A flat inspection robot has its rear wheel in a rounded corner of the body. This piece closes the body round that corner. Radii are from the wheel's vertical steering axis, heights from the ground.

- Cover the rear half turn. Its ends meet two flat walls whose rear faces lie in the plane of the steering axis. The walls start at a height of 31 mm. Below them the ends meet those of a half-round guard of the same radius and thickness, which screens the front half turn down to the same lower edge.
- Join the floor plate, whose round edge has a radius of 77.7 mm, between heights 31 and 34 mm.
- Reach the deck's underside at 97 mm, and stay inside the deck's edge, at radius 83 mm.
- Screen the wheel as low as is practical, but leave at least 10 mm to the ground.
- Take knocks from kerbs: the robot weighs 33 kg and drives at 0.75 m/s.
- Stand rain and road spray.
- 25 a year.

The shape is a plain half cylinder, so it starts as a flat strip: about 248 mm long (pi x 78.9 mm) and 83 mm high, laser-cut and rolled. No tool is needed for 25 a year.

5052 rolls and welds well. The sheet is 2.28 mm thick. Rolled to an inside radius of 77.7 mm, it lies against the floor plate's edge and is welded there. Its outside is then at 80 mm, so the deck stands 3 mm proud and meets a flat wall first. A low kerb still strikes the skirt itself.

The lower edge ends 14 mm above the ground, which keeps 4 mm over the required clearance and hides most of the wheel. The upper edge meets the deck at 97 mm. The ends are cut square and butt against the flat walls and, below 31 mm, against the guard's ends. Powder coating goes on after welding.

The model, in CadQuery:

```python
"""Rear skirt."""

import cadquery as cq

DECK_Z = 100
SKIRT_Z = 14
SHEET = 3.04
SKIRT_T = 2.28
UNDER_Z = DECK_Z - SHEET
SKIRT_R = 80


def half_ring(low, high):
    inner = SKIRT_R - SKIRT_T
    return (
        cq.Workplane("XY", origin=(0, 0, low))
        .moveTo(0, -SKIRT_R)
        .threePointArc((SKIRT_R, 0), (0, SKIRT_R))
        .lineTo(0, inner)
        .threePointArc((inner, 0), (0, -inner))
        .close()
        .extrude(high - low)
    )


def make_rear_skirt():
    return half_ring(SKIRT_Z, UNDER_Z)


result = make_rear_skirt()
```
